- Top half of the cover around a camera gimbal's U-shaped yoke. Datum: where roll and tilt axes cross; x sideways, y aft along the roll axis, which rises 5 degrees to the rear, z up and square to it.
- Yoke bar: a strip 3 mm thick and 20 mm high, centred on z = 0. Inner faces at y = 69 across the back and x = ±88 at the ears. It is the only support.
- Turning parts, 40 mm across, pass through the cover's open ends at x = ±68. The roll motor, also 40 mm, runs aft from y = 72 to a fixed face at y = 94.
- The lower half meets it at z = 0, with screws from below at (±96, -17), (±113, 34) and (±34, 84).
- Leads and a 24 x 19 x 6 mm transmitter lie beside the bar.
- It must stop the camera just past straight down. The camera's carrier has a 16 mm wide neck beside the left end, at x = 64 to 66, which hangs down when the camera looks level; the motor pushes with 0.2 N m.
- Drizzle; every gram loads the gimbal. 100 a year.

The gimbal has to swing this cover, so it is a thin skin and leaves strength to the bar. Sintered PA12 at 1.3 mm gives the upper half of a curved horseshoe, 49 mm across its section, with its fittings inside and no tool.

Four combs hold it. Each has a 3.6 mm slot that drops over the upper 4 mm of the bar's edge, two at the back and one on each ear, so no screws go into the bar. Sintering can stray by 0.2 mm or more, so a 3.1 mm slot, with only 0.1 mm to spare, could come out too tight to go on; this one has 0.6 mm. A dab of neutral-cure silicone in each slot takes up the play, so the cover doesn't rattle; the lower half is screwed on before it sets. That half grips the bar's lower edge in the same way, and its designer is asked for the same slots. Six 5.5 mm posts take the lower half's screws.

The end openings are 41.5 mm, which leaves 0.75 mm around the turning parts. Until the silicone sets, the cover can skew in its slots and touch them: the back combs reach only 23.5 mm to each side, so 0.3 mm of play there becomes 0.3 x 68 / 23.5 = 0.87 mm at the ends. Strips of 0.5 mm card around the turning parts, at both ends and at the back, keep it centred meanwhile, and are then pulled out. At the back a collar reaches over the roll motor to 0.8 mm from the fixed face, so drizzle runs off outside.

A small block at the left end meets the carrier's neck a few degrees past straight down. Its inner corner touches first, 20 mm along the neck from the axis, so the motor pushes on it with only 10 N.

CAD program (build123d, mm):

```python
"""Upper shell."""

import functools
import math
from build123d import *

ROLL_SLOPE = 5  # the roll axis rises to the rear
ROLL_RANGE, TILT_UP, TILT_DOWN = 30, 20, 90
PILOT_22 = 1.7
SCREW_SEAT = 2.5  # plastic under a sunk screw head


def sin(angle):
    return math.sin(math.radians(angle))


def cos(angle):
    return math.cos(math.radians(angle))


YOKE_D, YOKE_WALL, YOKE_END_X, YOKE_MOUTH_D = 49, 1.3, 68, 42
MITRE_X, MITRE_TURN, BOW_STRAIGHT, BOW_R, BOW_TURN = 87, 60, 16, 30, 105
COLLAR_OUT_D = 45
YOKE_SCREWS = [(s * x, y) for s in (1, -1) for x, y in ((96, -17), (113, 34), (34, 84))]
GIMBAL_MOTOR_L = 22
CRADLE_X = 66
CRADLE_NECK_W = 16
BAR_T = 3
BAR_H = 20
BAR_Y = 69
BAR_X = CRADLE_X + GIMBAL_MOTOR_L
ROLL_FACE_Y = BAR_Y + BAR_T + GIMBAL_MOTOR_L
STOP_R, STOP_T, STOP_BEYOND, ROLL_STOP_W, ROLL_STOP_L, TILT_STOP_W = 22.5, 3, 3, 10, 5, 8  # lugs, a few degrees beyond the ranges
COMB_X, COMB_Y, COMB_GAP = 22, 27, 0.3  # the gap is on each side of the bar: sintering strays, and silicone fills it


def pillar(d, z0, z1, mode=Mode.ADD):
    """A round boss at each of the current locations."""
    with Locations((0, 0, (z0 + z1) / 2)):
        Cylinder(d / 2, abs(z1 - z0), mode=mode)


def bore(d, z0, z1):
    pillar(d, z0, z1, Mode.SUBTRACT)


def block(xs, ys, zs, mode=Mode.ADD):
    """A pad or pocket between two values on each axis."""
    with Locations(tuple(sum(pair) / 2 for pair in (xs, ys, zs))):
        Box(*(abs(b - a) for a, b in (xs, ys, zs)), mode=mode)


def both(size):
    return -size / 2, size / 2


def polar(r, angle):
    return r * cos(angle), r * sin(angle)


def facing(origin, way):
    """A location whose z points along way."""
    return Location(Plane(origin, z_dir=way))


def half_angle(width):
    """What half a width takes up on the stops' inner radius."""
    return math.degrees(math.asin(width / YOKE_MOUTH_D))


def half_disc(radius):
    with BuildSketch() as sketch:
        Circle(radius)
        split(bisect_by=Plane.XZ, keep=Keep.BOTTOM)
    return sketch.sketch


@functools.cache
def yoke_body(wall):
    """The upper half of the horseshoe, smaller by wall."""
    radius, corner, way = YOKE_D / 2 - wall, Vector(MITRE_X, 0), Vector(*polar(1, MITRE_TURN))
    mitre = Plane(corner, z_dir=(*polar(1, MITRE_TURN / 2), 0))
    rest = 180 - MITRE_TURN - BOW_TURN
    section = Plane(corner + way * BOW_STRAIGHT, x_dir=(-way.Y, way.X, 0), z_dir=way) * half_disc(radius)
    with BuildPart() as bow:
        extrude(section, YOKE_D, dir=-way)
        split(bisect_by=mitre)
        with BuildLine():
            bend = JernArc(corner + way * BOW_STRAIGHT, way, BOW_R, BOW_TURN)
            JernArc(bend @ 1, bend % 1, (bend @ 1).X / sin(rest), rest)
        sweep(section)
    with BuildPart() as body:
        extrude(Plane.YZ.offset(YOKE_END_X + wall) * half_disc(radius), 45)
        chamfer(body.faces().sort_by(Axis.X)[0].edges().filter_by(GeomType.CIRCLE), 2.2 - wall / 2)
        split(bisect_by=mitre, keep=Keep.BOTTOM)
        add(bow.part)
        mirror(about=Plane.YZ)
    return body.part


side = 1

neck = half_angle(CRADLE_NECK_W) + half_angle(TILT_STOP_W) + STOP_BEYOND
notch = ROLL_RANGE + half_angle(ROLL_STOP_W) + STOP_BEYOND
with BuildPart() as inside:
    with Locations(*YOKE_SCREWS):
        pillar(5.5 if side > 0 else 7.4, 0, YOKE_D)
    for s in (1, -1):
        block((s * COMB_X - 1.5, s * COMB_X + 1.5), (BAR_Y - 2, BAR_Y + BAR_T + 2), (BAR_H / 2 - 4, YOKE_D))
        block((s * (BAR_X - 2), s * (BAR_X + BAR_T + 2)), (COMB_Y - 1.5, COMB_Y + 1.5), (BAR_H / 2 - 4, YOKE_D))
    add(yoke_body(YOKE_WALL / 2), mode=Mode.INTERSECT)
with BuildPart() as shell:
    add(yoke_body(0))
    extrude(Plane.XZ.offset(0.8 - ROLL_FACE_Y) * half_disc(COLLAR_OUT_D / 2), GIMBAL_MOTOR_L - 2)
    add(yoke_body(YOKE_WALL), mode=Mode.SUBTRACT)
    add(inside.part)
    block(both(2 * COMB_X + 4), (BAR_Y - COMB_GAP, BAR_Y + BAR_T + COMB_GAP), (0, BAR_H / 2), Mode.SUBTRACT)
    for s in (1, -1):
        block((s * (BAR_X - COMB_GAP), s * (BAR_X + BAR_T + COMB_GAP)), (COMB_Y - 2, COMB_Y + 2), (0, BAR_H / 2), Mode.SUBTRACT)
        with Locations(facing((s * YOKE_END_X, 0, 0), (s, 0, 0))):
            bore(YOKE_MOUTH_D - 0.5, -1, 3)
    with Locations(facing((0, ROLL_FACE_Y, 0), (0, -1, 0))):
        bore(YOKE_MOUTH_D - 0.5, 0, GIMBAL_MOTOR_L - 2.5)
    with Locations(*YOKE_SCREWS):
        if side > 0:
            bore(PILOT_22, 0, 8)
        else:
            bore(2.5, 0, SCREW_SEAT)
            bore(4.8, SCREW_SEAT, YOKE_D)
    if side < 0:
        with BuildSketch(Plane.XZ.offset(-ROLL_FACE_Y)):
            Polygon((0, 0), polar(YOKE_D, 90 - notch), polar(YOKE_D, 90 + notch), align=None)
        extrude(amount=ROLL_STOP_L + 0.6, dir=(0, -1, 0), mode=Mode.SUBTRACT)  # notch for the roll stop
    stop = 180 - (TILT_DOWN - ROLL_SLOPE + neck) if side > 0 else TILT_UP + ROLL_SLOPE + neck
    with Locations(Rot(-side * stop, 0, 0) * Pos(YOKE_END_X, 0, STOP_R)):
        block((-3.5, 3), both(TILT_STOP_W), both(STOP_T))  # tilt stop
    if side < 0:
        mirror(about=Plane.XY, mode=Mode.REPLACE)

result = shell.part
```
